Behind the stand of a robotic arm, a housing joins the forearm's sleeve to the bulkhead that carries the cuff. Taking the bulkhead's front face and the slide's axis as datum, the sleeve is 31 wide, reaches 17 above and 25.5 below the axis, ends 15 ahead of the face, and has M2 threads on top 39 ahead and on each flank 34 ahead and 1 above the axis; the bulkhead takes M3 screws at 16 to each side and 15 up and down, and a 12 mm square actuator passes through, centred 16.7 below the axis, and so does a cable duct of 12.4 diameter that slides on the axis. The actuator's motor end, 15 wide, 18 high and centred 15.7 below the axis, is already in place behind the sleeve when the housing goes on. The housing carries 42 N of thrust along the slide and 0.2 kg of cuff, indoors, and must clear two posts with inner faces 34 apart and round tops of 11 radius, centred 71.5 ahead and 22 below; one is needed a year.

Both ends are given, and they differ in size: a slim sleeve in front and a wide screw pattern behind. I let the body flare over its last 14 mm to a foot 52 wide and 63 high, which gives the four M3 inserts material outside the passage.

The passage has the sleeve's own section plus 0.2 mm a side and runs right through, so the housing slides on from behind and the actuator and the duct have room. The thrust then goes through three M2 screws with pan heads 1.6 mm high. The top one's head is sunk; the two in the flanks stand 1.1 mm proud. The side walls are 2.3 mm thick, and 1.1 mm at the floor of their recesses.

The deeper belly starts only 51 mm ahead of the foot, behind the posts' round tops. A tongue runs forward over the sleeve. Ribs, and a recess with a bar in each flank, are there for looks. PA12 sintered on its foot makes all this in one piece without supports or tooling.

The model, in build123d:

```python
"""Spine housing. The origin is on the slide's axis, 87 ahead of the bulkhead's front face; y runs back, away from the hand, and z up."""

from build123d import *

FIT = 0.2  # clearance a side between printed pieces
M3_INSERT = (4, 4)
SLEEVE = [(8.5, 17), (15.5, 10), (15.5, -10), (10, -15.5), (10, -23.5), (8, -25.5)]
HOUSING = [(10, 21), (18, 13), (18, -9), (12, -16.5), (12, -17)]
HOUSING_BELLY = [(18, -9), (14, -16), (16, -21), (15, -26), (11, -28.5)]
HOUSING_FOOT = [(15, 29), (26, 17), (26, -12), (22, -26), (13, -34)]
HOUSING_FRONT, BELLY_FRONT, FLARE_FRONT, TONGUE_FRONT = 19, 36, 73, 5
HOUSING_RIBS = (19, 24, 29)
RECESS_Y, RECESS_Z, RECESS_L, RECESS_H = 63, -2, 40, 13
HOUSING_SCREW_Y, HOUSING_SCREW_SEAT, HOUSING_TOP_SEAT = 53, 17.5, 19
FOOT_SCREWS = [(x, z) for x in (-16, 16) for z in (-15, 15)]
BULKHEAD_FRONT = 87


def across(y):
    """The plane square to the forearm at y, drawn in (x, z); its normal points to the hand."""
    return Plane.XZ.offset(-y)


def both_sides(half, grow=0):
    """The whole section from its right half."""
    with BuildSketch() as section:
        Polygon(*[(-x, z) for x, z in half], *reversed(half), align=None)
        if grow:
            offset(amount=grow, kind=Kind.INTERSECTION)
    return section.sketch


def bore(places, diameter, depth):
    """Holes that run down from each place, against its z."""
    with Locations(*places):
        Cylinder(diameter / 2, depth, align=(Align.CENTER, Align.CENTER, Align.MAX), mode=Mode.SUBTRACT)


def facing(at, normal):
    return Plane(at, z_dir=normal).location


def insert_seats(places, size):
    bore(places, size[0], size[1] + 1)


UP = (0, 0, 1)
AFT = (0, 1, 0)
STANDING = (Align.CENTER, Align.CENTER, Align.MIN)
HANGING = (Align.CENTER, Align.CENTER, Align.MAX)
HOUSING_SCREWS = [facing((0, HOUSING_SCREW_Y - 5, HOUSING_TOP_SEAT), UP), *(facing((side * HOUSING_SCREW_SEAT, HOUSING_SCREW_Y, RECESS_Z + 3), (side, 0, 0)) for side in (-1, 1))]

with BuildPart() as housing:
    extrude(across(HOUSING_FRONT) * both_sides(HOUSING), HOUSING_FRONT - FLARE_FRONT)
    with BuildSketch(across(BELLY_FRONT)) as belly:
        add(both_sides(HOUSING_BELLY))
        fillet(belly.vertices().filter_by(lambda corner: corner.Y < HOUSING_BELLY[0][1] - 1), 4)
    extrude(amount=BELLY_FRONT - FLARE_FRONT)
    waist = [*HOUSING[:3], (16, -24), HOUSING_BELLY[-1]]
    between = [(a[0] + (b[0] - a[0]) / 4, a[1] + (b[1] - a[1]) / 4) for a, b in zip(waist, HOUSING_FOOT)]
    loft([across(y) * both_sides(half) for y, half in ((FLARE_FRONT, waist), ((FLARE_FRONT + BULKHEAD_FRONT) / 2, between), (BULKHEAD_FRONT, HOUSING_FOOT))])
    for y in HOUSING_RIBS:
        extrude(across(y) * both_sides([(10.4, 22), (19, 13.4), (19, -8)]), -2.5)
    extrude(across(TONGUE_FRONT) * both_sides([(9.5, 19), (12, 16.5), (12, 14)]), TONGUE_FRONT - HOUSING_FRONT)  # tongue over the sleeve
    extrude(across(TONGUE_FRONT) * both_sides([(9.5, 20), (12, 17.5), (12, 14)]), -2.5)
    with Locations(HOUSING_SCREWS[0]):
        Cylinder(4, 3, align=STANDING)
    for side in (-1, 1):  # long recess in each flank, with an oval button and the screw's boss
        floor = Plane.YZ.offset(side * (HOUSING[1][0] - 1.2))
        with BuildSketch(floor):
            with Locations((RECESS_Y, RECESS_Z)):
                SlotOverall(RECESS_L, RECESS_H)
        extrude(amount=side * 12, mode=Mode.SUBTRACT)
        with BuildSketch(floor):
            with Locations((RECESS_Y - RECESS_L / 2 + 4.5, RECESS_Z - 1)):
                SlotOverall(11, 5.5, rotation=90)
        extrude(amount=side * 3, taper=15)
        with BuildSketch(floor):  # bar along the recess
            with Locations((RECESS_Y + 1, RECESS_Z)):
                SlotOverall(RECESS_L - 12, 6.5)
        extrude(amount=side * 1.4, taper=35)
    with Locations(*HOUSING_SCREWS[1:]):
        Cylinder(2.5, 1, align=HANGING)
    extrude(across(BULKHEAD_FRONT) * both_sides(SLEEVE, FIT), BULKHEAD_FRONT, mode=Mode.SUBTRACT)
    bore(HOUSING_SCREWS, 2.4, 5)
    bore([place * Pos(0, 0, 3) for place in HOUSING_SCREWS], 4.6, 3)
    insert_seats([facing((x, BULKHEAD_FRONT, z), AFT) for x, z in FOOT_SCREWS], M3_INSERT)

result = housing.part
```
